A remote's power switch sits deep under its shell, and a thumb must reach it. Heights are in mm above the circuit board, all on the switch's axis.

- Switch: body 6 x 6 and 3.5 high; plunger 3.5 across, top at 7, travel 0.3, force 1.6 N.
- Shell: hole 15.6 across, outer face at 9.5; its sleeve, 17.8 across outside, ends at 6.7.
- A rib of the shell, 1.1 wide, stands 8 to 9.2 from the axis and ends at 5.2; it is there to stop the key from turning.
- A phone holder folds down flat over the outer face and must never switch the remote on.
- The key can't fall out, and the thumb should know it by feel.
- Laid in by hand before the shell closes; 100,000 a year.

The top stands at 9.3 mm, 0.2 mm below the shell's face, so the folded phone holder can't press it. The cap is 15 mm across and leaves about 0.3 mm a side in its hole.

A flange 17.2 mm across keeps it captive. Its upper side lies at 6.2 mm, 0.5 mm under the sleeve, so the shell can't hold the switch pressed. A notch 1.6 mm wide in the flange takes the shell's rib and keeps the symbol upright.

The stem slips 2.5 mm over the plunger with 0.15 mm of play all round; it rests there and needs no press fit. A ring and bar, sunk 0.3 mm in the top, tell the thumb which key it is.

Moulded ABS suits such a small cap. It is hollow with 1.1 mm walls, and the stem is cored above the plunger, which limits sink marks on the visible face.

The part in CadQuery (millimetres):

```python
"""Power key. z = 0 lies 2 mm above the circuit board, on the switch's axis."""

import math
import cadquery as cq

DRAFT = 0.6
SLOPE = math.tan(math.radians(DRAFT))
SWITCH_H = 7
PLUNGER_D = 3.5
KEY_GRIP = 2.5
POWER_KEY_D = 15
POWER_KEY_TOP = 7.3
POWER_KEY_STOP = 4.2
POWER_KEY_CROWN = 0.6
REMOTE_BOARD_Z, REMOTE_BOARD_T = -3.6, 1.6


def shifted(a, b, c, by):
    """Corner b of the run a, b, c, with both its sides moved to the left."""
    u = cq.Vector(b[0] - a[0], b[1] - a[1]).normalized()
    v = cq.Vector(c[0] - b[0], c[1] - b[1]).normalized()
    k = by / (1 + u.dot(v))
    return b[0] - (u.y + v.y) * k, b[1] + (u.x + v.x) * k


def inner(profile, wall):
    """A profile moved inward by wall; it then starts a little before the rim, so that it opens the shell there."""
    run = [*profile, (0, profile[-1][1])]
    (r0, z0), (r1, z1) = run[:2]
    lean = (r0 - r1) / (z1 - z0)
    start = (r0 - wall * math.hypot(1, lean) + wall * lean, z0 - wall)
    return [start, *(shifted(a, b, c, wall) for a, b, c in zip(run, run[1:], run[2:]))]


def turned(profile):
    """A profile of (radius, z) revolved about the upright."""
    section = [(0, profile[0][1]), *profile, (0, profile[-1][1])]
    return cq.Workplane("XZ").polyline(section).close().revolve(360, (0, 0, 0), (0, 1, 0))


def boss(d, root, tip):
    """A drafted post, d across at its tip."""
    return turned([(d / 2 + SLOPE * abs(tip - root), root), (d / 2, tip)])


def power_symbol(d, z):
    """The ring and bar that a thumb feels on a power key."""
    floor = cq.Workplane("XY", origin=(0, 0, z - 0.3))
    gap = cq.Workplane("XY", origin=(0, 0, z - 1)).box(3, d, 3, centered=(True, False, False))
    ring = floor.circle(d / 2).circle(d / 2 - 0.9).extrude(1.3).cut(gap)
    bar = floor.center(0, -0.5).box(0.9, d / 2 + 1, 1.3, centered=(True, False, False))
    return ring, bar


REMOTE_BOARD_TOP = REMOTE_BOARD_Z + REMOTE_BOARD_T
d = POWER_KEY_D
top = POWER_KEY_TOP
stop = POWER_KEY_STOP
board = REMOTE_BOARD_TOP
crown = POWER_KEY_CROWN

seat = board + SWITCH_H
profile = [(d / 2 + 0.05, stop - 1), (d / 2 - 0.03, top - crown), (d / 2 - crown, top)]

flange = cq.Workplane("XY", origin=(0, 0, stop - 1)).circle(d / 2 + 1.1).extrude(1)
key = turned(profile).union(flange)
key = key.cut(turned(inner(profile, 1.1)))
key = key.union(boss(PLUNGER_D + 2.4, top - 0.8, seat - KEY_GRIP))

r = PLUNGER_D / 2 + 0.15
socket = turned([
    (r + 0.2, seat - KEY_GRIP - 0.05),
    (r, seat - KEY_GRIP + 0.3),
    (r, seat),
    (r - 0.6, seat),
    (r - 0.6 - SLOPE * (top - seat), top - 1.3),
])
key = key.cut(socket)

ring, bar = power_symbol(d * 0.58, top)
notch = cq.Workplane("XY", origin=(0, d / 2 + 0.15, stop - 2)).box(
    1.6, d / 2 - 0.15, 2.5, centered=(True, False, False)
)
key = key.cut(ring).cut(bar).cut(notch)

result = key
```
